- Job: the replaceable face on which a glue valve's needle shuts, drip-tight, several times for each case on a conveyor.
- Datum: the floor of its pocket, heights in mm.
- Pocket: stainless steel, 6.5 across and 6 deep, with a 3 mm outlet in the floor. A pin through that outlet pushes a worn insert out.
- Needle: stainless steel, 3 across, with a 60° point cut off at 1 across. Shut, the point's wide end is at 4.7 and its tip at 3.0. It lifts 2.
- A needle guide stands on top, with an opening 5.6 wide round the needle.
- A spring shuts the needle with 42 N.
- Medium: cold, water-based glue at up to 4.5 bar, which goes on to three tips of 1.2 bore.
- 12 a year, before spares.

A steel needle on a steel seat would need lapping to stop drips. A plastic seat gives slightly and closes round the needle. PEEK is chosen because it hardly swells in water and is strong enough: the needle bears between 2 and 3 mm across, so 42 / (π/4 × (3² − 2²)) = 11 MPa, roughly a tenth of what PEEK stands.

The cone has the needle's own 60°, from 4.5 at the mouth to a throat of 2. The wide mouth leads the point in. At full lift the needle's tip stands 1.1 above the throat, so it does not choke the hole. The throat's 3.1 mm² is close to the three tips' 3.4 mm².

The outside is 6.56 for a pocket of 6.5, a press fit that needs no glue or thread. A chamfer of 0.8 high starts it straight. The throat is narrower than the 3 mm outlet, which leaves a rim for the pin that pushes the insert out.

It is turned from bar in one clamping, so cone and outside run true.

CAD program (build123d, mm):

```python
"""Seat insert. The wearing part on which the needle shuts; a pin through the outlet pushes it out."""

from math import radians, tan
from build123d import *

SEAT_BORE = 6.5
INSERT_H, ORIFICE, SEAT_ANGLE, SEAT_MOUTH, PEEK_PRESS = 6, 2, 60, 4.5, 0.06
LEAD_IN = 0.8


def turned(*points, mode=Mode.ADD):
    """Revolves an outline of (diameter, z) about z."""
    with BuildSketch(Plane.XZ) as outline:
        Polygon(*[(d / 2, z) for d, z in points], align=None)
    revolve(outline.sketch, Axis.Z, mode=mode)


def on_seat(d):
    """The point (diameter, z) of the cone in the seat's insert."""
    return d, INSERT_H - (SEAT_MOUTH - d) / 2 / tan(radians(SEAT_ANGLE / 2))


fit = SEAT_BORE + PEEK_PRESS
with BuildPart() as insert:
    turned((ORIFICE, 0), (fit - LEAD_IN, 0), (fit, LEAD_IN), (fit, INSERT_H), on_seat(SEAT_MOUTH), on_seat(ORIFICE))

result = insert.part
```
